We need the right-hand body side of an open cockpit, white outside, 10 a year. Distances are in mm from the craft's middle plane, aft from its centre, and up from the deck.

It stands on a plastic surround whose edge runs through (473, -436), (617, 100) and (417, 895), and reaches forward over the deck to a nose. At the tail it meets the left side on the middle plane; at the nose the two part into a fork, each tip about 80 from that plane. A hood sits on its top edge at 285 up. The rider's shoulders and arms need the inside open from above.

An arm of 60 diameter crosses it at 950 aft, 34 up, and moves a little as the frame flexes. A guard ring comes to 425 from the middle there, from 70 up. A flat tinted window goes in the flank. A hand leans on the top edge with 400 N. The router takes 350 of height.

The side is about 2.4 m long and only 285 mm high, so it can be formed in one piece and still pass under the router. I vacuum form it from 5 mm ABS and paint the outside white. The formed surface is about 1.8 times its plan, so the sheet draws down to a wall of about 2.7 mm.

Flat facets give the window a plane to lie on, and make the shell stiffer than one slack curve. The creases between them have an 18 mm outside radius, so that the sheet draws round them without thinning to an edge.

The router trims the foot and the middle plane, and opens the top. What it leaves there is an inward rim, which stiffens the edge under a hand and gives the hood a seat. Whether it bears 400 N is to be tested.

An arched opening takes the window. A notch 80 mm wide and 80 mm high leaves 10 mm beside the arm and 16 mm above it. The inside corners of notch and window opening are rounded to 10 mm, like those of the top, because ABS can crack from sharp ones as the frame flexes.

The part in build123d (millimetres):

```python
"""Side right."""

import functools
from build123d import *

ROTOR_Y = 950
RAIL_X = 250
SILL_H = 285  # above the deck
SKIRT = 20  # a faceted body runs on below the edge at which its shell is trimmed
SIDE_WALL, SIDE_ROUND = 2.7, 18  # the creases of sides and hood are rounded for forming
SIDE_WAIST, SIDE_FIN, SIDE_PEAK = (348, -844, -SKIRT), (595, 100, -SKIRT), (506, -70, SILL_H - SIDE_ROUND)
SIDE = (*((x, y, -SKIRT) for x, y in [(5, -787), (81, -1158), (210, -1140), (382, 946), (258, 1224), (-80, 1224)]), SIDE_WAIST, SIDE_FIN,
        (175, -820, 99), (277, -676, 176), SIDE_PEAK,
        *((x, y, SILL_H - SIDE_ROUND) for x, y in [(388, -488), (454, 493), (353, 927), (222, 1185), (-34, 1185)]))
SIDE_OPENING = [(-60, -775), (10, -785), (163, -808), (258, -668), (354, -470), (462, -70), (415, 490), (318, 915), (198, 1150), (-60, 1150)]
ARM_NOTCH = 80  # it stays clear of the rear arm as the frame bends
WINDOW = [(228, -SKIRT), (228, 45), (310, 82), (400, 112), (500, 131), (620, 141), (760, 141), (830, 131), (872, 111), (918, 45), (918, -SKIRT)]  # an arch: along the flank's foot, and height
TRIM_ROUND = 10  # inside corners of routed openings


def outline(points, radius=0):
    with BuildSketch(mode=Mode.PRIVATE) as sketch:
        Polygon(*points, align=None)
        if radius:
            fillet(sketch.vertices(), radius)
    return sketch.sketch


@functools.cache
def faceted(corners, radius):
    """A body of flat facets between corners, grown by radius so that its creases are round."""
    with BuildPart() as part:
        ConvexPolyhedron(corners)
        offset(amount=radius, kind=Kind.ARC)
    return part.part


def faceted_shell(corners, radius, wall):
    with BuildPart() as part:
        add(faceted(corners, radius))
        add(faceted(corners, radius - wall), mode=Mode.SUBTRACT)
    return part.part


FLANK_RUN = Vector(SIDE_FIN) - Vector(SIDE_WAIST)
FLANK_UPRIGHT = Plane(SIDE_WAIST[:2], x_dir=FLANK_RUN, z_dir=FLANK_RUN.cross(Vector(0, 0, 1)))


@functools.cache
def make_side_left():
    with BuildPart() as part:
        add(faceted_shell(SIDE, SIDE_ROUND, SIDE_WALL))
        split(bisect_by=Plane.XY)
        split(bisect_by=Plane.YZ)
        extrude(outline(SIDE_OPENING, TRIM_ROUND), amount=2 * SILL_H, both=True, mode=Mode.SUBTRACT)
        extrude(FLANK_UPRIGHT * outline(WINDOW[::-1], TRIM_ROUND), amount=2 * SKIRT, both=True, mode=Mode.SUBTRACT)
        with BuildSketch(Plane.YZ):
            with Locations((ROTOR_Y, 0)):
                RectangleRounded(ARM_NOTCH, 2 * ARM_NOTCH, TRIM_ROUND)
        extrude(amount=2 * RAIL_X, both=True, mode=Mode.SUBTRACT)
    return part.part


with BuildPart() as part:
    add(mirror(make_side_left(), Plane.YZ, mode=Mode.PRIVATE))

result = part.part
```
